The underside of a flying stretcher's deck is closed by a 1 mm ABS sheet about 1,800 mm long, which would flutter and sag on its own. This part stiffens it lengthwise from outside, one on each side of the centre line. Beside it are screw heads that end 174 mm from that line and openings for the legs that begin at 212 mm. A cross bar of the leg gear slides past underneath, its top 27 mm below the sheet. The part bears no load but air, knocks and the sheet's own weight, in rain and mud. The yearly need is 200.

Depth stiffens a thin sheet far more cheaply than thickness does, so the rib is a hollow channel, vacuum formed in ABS with a 1 mm wall. Being the same plastic as the sheet, it bonds well and moves with it in the heat.

The channel is 1,530 mm long, 24 wide and 19 deep, which leaves 8 mm under it for the sliding bar. A flat flange 5 mm wide round it gives the adhesive its land and makes the whole 34 mm wide, inside the 38 mm between screw heads and leg openings. The ends are round in plan, the walls have 3 degrees of draft, and the lower edge is rounded by 10 mm, so the part leaves its mould and stones slide off. One trim round the flange finishes it.

Forming thins the sheet. Below the flange the channel's skin measures about 48 mm round, over a mouth of 24, so 1 mm sheet would leave only half a millimetre. The rib therefore starts as 2 mm sheet, which leaves about 1 mm on average in the channel and nearly 2 in the flange, not the even 1 mm drawn. The mould is hollow and 17 mm deep below the flange, so that the whole stays 19 deep and clear of the bar.

The part in FreeCAD (millimetres):

```python
"""Belly rib. z = 0 is its glued face, on the sheet's underside; its middle, y = 0, stands 192 from the deck's centre line."""

from math import radians, tan
import FreeCAD as App
import Part
from FreeCAD import Vector

DRAFT = 3
BELLY_T = 1
SKID_L = 1530
SKID_W = 24
SKID_H = 19
SKID_R = 10
SKID_FLANGE = 5


def skid_body(grow, skirt=0):
    """A belly rib's outer form under z = 0, offset by grow, and run on upward by skirt."""
    spread = grow + skirt * tan(radians(DRAFT))
    height = SKID_H + grow + skirt
    bottom = skirt - height
    r_top = SKID_W / 2 + spread
    r_bottom = r_top - height * tan(radians(DRAFT))
    x_end = (SKID_L - SKID_W) / 2

    # straight middle
    profile = Part.makePolygon([
        Vector(-x_end, -r_top, skirt),
        Vector(-x_end, r_top, skirt),
        Vector(-x_end, r_bottom, bottom),
        Vector(-x_end, -r_bottom, bottom),
        Vector(-x_end, -r_top, skirt),
    ])
    middle = Part.Face(profile).extrude(Vector(2 * x_end, 0, 0))

    # half-round ends
    end = Part.makeCone(r_bottom, r_top, height, Vector(0, x_end, bottom), Vector(0, 0, 1), 180)
    ends = [end.rotated(Vector(0, 0, 0), Vector(0, 0, 1), angle) for angle in (-90, 90)]

    body = middle.multiFuse(ends).removeSplitter().Solids[0]
    edges = [e for e in body.Edges if e.CenterOfMass.z < bottom + 0.01]
    return body.makeFillet(SKID_R + grow, edges)


rib = Part.makeBox(
    SKID_L + 2 * SKID_FLANGE,
    SKID_W + 2 * SKID_FLANGE,
    BELLY_T,
    Vector(-SKID_L / 2 - SKID_FLANGE, -SKID_W / 2 - SKID_FLANGE, -BELLY_T),
)
rib = rib.fuse(skid_body(0)).removeSplitter()
rib = rib.cut(skid_body(-BELLY_T, 1)).removeSplitter()

result = rib
Part.show(result)
```
